Design the sprung arm that carries the right-hand wheel drive of a 51 kg indoor robot. One a year. Distances: x outward from the robot's middle, y back from the axle, z above the floor.

- **Pivot:** an 8 mm pin along x at y -176, z 72.5, in flanged bushes of 11 mm outside diameter. Its two frame lugs fill x 112.5 to 117.3 and 211.3 to 216.1.
- **Motor:** face at x 105, inboard of the arm; three M6 on a 50.8 circle round the axle at z 62.5, one of them straight below it; a 20 mm boss. Peak torque 6 N m.
- **Axle bearings:** two pillow blocks at x 172 and 223, feet 22 above the axle, M6 bolts 63 apart.
- **Wheel:** 125 x 32 at x 250, carrying 113 N, or 250 N on the upper stop.
- **Spring:** 28 mm coil on a 13 mm post at x 200, y -78. Above the arm the post widens to 20 mm, and this shoulder is the upper stop.
- **Travel:** 4 degrees each way. A frame tube, 20 wide, crosses at y -78 with its top at z 60.5. A second one, just as high, runs under the pivot.
- **Wheel lift:** a 5 mm pin, from y 37 back, swings up under the arm's rear end near x 117. It raises the arm by 2.8 degrees and comes to rest against an inner face at x 108.

One folded channel, open downward, can hold all of this. I laser-cut it from 3.04 mm S235. The top plate takes the pillow blocks underneath and the spring above. It widens to x 231 beside the axle, to reach the outer block's bolts.

The inner flange runs the full length and carries the motor. At 6 N m each of its screws sees 6 / 0.0254 / 3 = 79 N. The outer flange ends at y -48, ahead of the bearings. Both flanges lie outside the frame lugs and hold the bushes, so the pivot is as wide as the channel.

The flanges' lower edges slope by 4 degrees where they pass over the frame tube. At full drop they lie flat on it and serve as the stop. The spring post gets a 19 x 15 slot, long in the direction of swing. Pivot and motor holes are made after folding, because bend error would put the bushes out of line.

CAD program (CadQuery, mm):

```python
"""Right drive arm, in its place on the robot: outward is -x here; y and z are the brief's."""

from math import cos, radians, sin, tan
import cadquery as cq

LINK_T = 3.04
CLEAR = {3: 3.4, 4: 4.5, 5: 5.5, 6: 6.6, 8: 9, 10: 10.5}
SIDES = (1, -1)  # left, right
WHEEL_D = 125
AXLE_Z = WHEEL_D / 2
PILLOW_H = 22
PILLOW_BOLTS = 63
PILLOW_X = (172, 223)
TRAY_Z = 40.5
TUBE = 20
RAIL_Z = TRAY_Z + TUBE
CROSS_Y = (78, 176)
MOTOR_X, MOTOR_PCD = 105, 50.8  # the three M6 bosses of a wiper motor
SWING = 4
PIVOT_Y = -CROSS_Y[1]
PIVOT_RISE = 12
PIVOT_Z = RAIL_Z + PIVOT_RISE
PIVOT_BUSH = (11, 8)
DRIVE_ARM_X, DRIVE_ARM_Y, DRIVE_ARM_Z = 222, 44, AXLE_Z + PILLOW_H + LINK_T
SPRING_X = 200
SPRING_SLOT = (19, 15)


def rest(y):
    return y, PIVOT_Z - PIVOT_RISE / cos(radians(SWING)) + (y - PIVOT_Y) * tan(radians(SWING))


def bend(x, way, start, end):
    """A quarter bend between the top and the flange at x, from y = start to end; the inside radius is one thickness."""
    r, c = 2 * LINK_T, sin(radians(45))
    mid_x, mid_z = x + way * r, DRIVE_ARM_Z - r
    return (
        cq.Workplane("XZ", origin=(0, end, 0))
        .moveTo(x, mid_z)
        .threePointArc((mid_x - way * r * c, mid_z + r * c), (mid_x, DRIVE_ARM_Z))
        .lineTo(mid_x, DRIVE_ARM_Z - LINK_T)
        .threePointArc((mid_x - way * LINK_T * c, mid_z + LINK_T * c), (x + way * LINK_T, mid_z))
        .close()
        .extrude(end - start)
    )


# A channel, open downward. The motor is screwed to its inner flange; at full drop both flanges lie on the cross tube.
front, back, wide, low = PIVOT_Y - TUBE / 2, DRIVE_ARM_Y, PILLOW_X[1] + 8, PIVOT_Z - TUBE / 2
setback = 2 * LINK_T
z = DRIVE_ARM_Z - setback
nose = [rest(PIVOT_Y + 30), (front + 4, low), (front, low + 4)]

top = (
    cq.Workplane("XY", origin=(0, 0, DRIVE_ARM_Z))
    .polyline([
        (-MOTOR_X - setback, front),
        (-DRIVE_ARM_X + setback, front),
        (-DRIVE_ARM_X + setback, -back),
        (-wide, -back),
        (-wide, back),
        (-MOTOR_X - setback, back),
    ])
    .close()
    .extrude(-LINK_T)
)

cheek = [(back, z), (back, AXLE_Z - 12), (14, AXLE_Z - 35), (-14, AXLE_Z - 35), (-back, AXLE_Z - 12), rest(16 - CROSS_Y[0])]
inner = (
    cq.Workplane("YZ", origin=(-MOTOR_X, 0, 0))
    .polyline([(front, z), *cheek, *nose])
    .close()
    .extrude(-LINK_T)
)
outer = (
    cq.Workplane("YZ", origin=(-DRIVE_ARM_X, 0, 0))
    .polyline([(front, z), (-back - 4, z), rest(-back - 4), *nose])
    .close()
    .extrude(LINK_T)
)

drive_arm = (
    top
    .union(bend(-MOTOR_X, -1, front, back))
    .union(inner)
    .union(bend(-DRIVE_ARM_X, 1, front, -back - 4))
    .union(outer)
)

# The pivots, and the motor's screws.
pivots = (
    cq.Workplane("YZ", origin=(-MOTOR_X, PIVOT_Y, PIVOT_Z))
    .circle(PIVOT_BUSH[0] / 2)
    .extrude(MOTOR_X - DRIVE_ARM_X)
)
motor = cq.Workplane("YZ", origin=(-MOTOR_X, 0, AXLE_Z))
screws = motor.polarArray(MOTOR_PCD / 2, -90, 360, 3).circle(CLEAR[6] / 2).extrude(-LINK_T)
shaft = cq.Workplane("YZ", origin=(-MOTOR_X, 0, AXLE_Z)).circle(21 / 2).extrude(-LINK_T)

pillow_bolts = (
    cq.Workplane("XY", origin=(0, 0, DRIVE_ARM_Z))
    .pushPoints([(-x, n * PILLOW_BOLTS / 2) for x in PILLOW_X for n in SIDES])
    .circle(CLEAR[6] / 2)
    .extrude(-LINK_T)
)
spring_slot = (
    cq.Workplane("XY", origin=(-SPRING_X, -CROSS_Y[0], DRIVE_ARM_Z))
    .slot2D(*SPRING_SLOT, angle=90)
    .extrude(-LINK_T)
)

result = drive_arm.cut(pivots).cut(screws).cut(shaft).cut(pillow_bolts).cut(spring_slot)
```
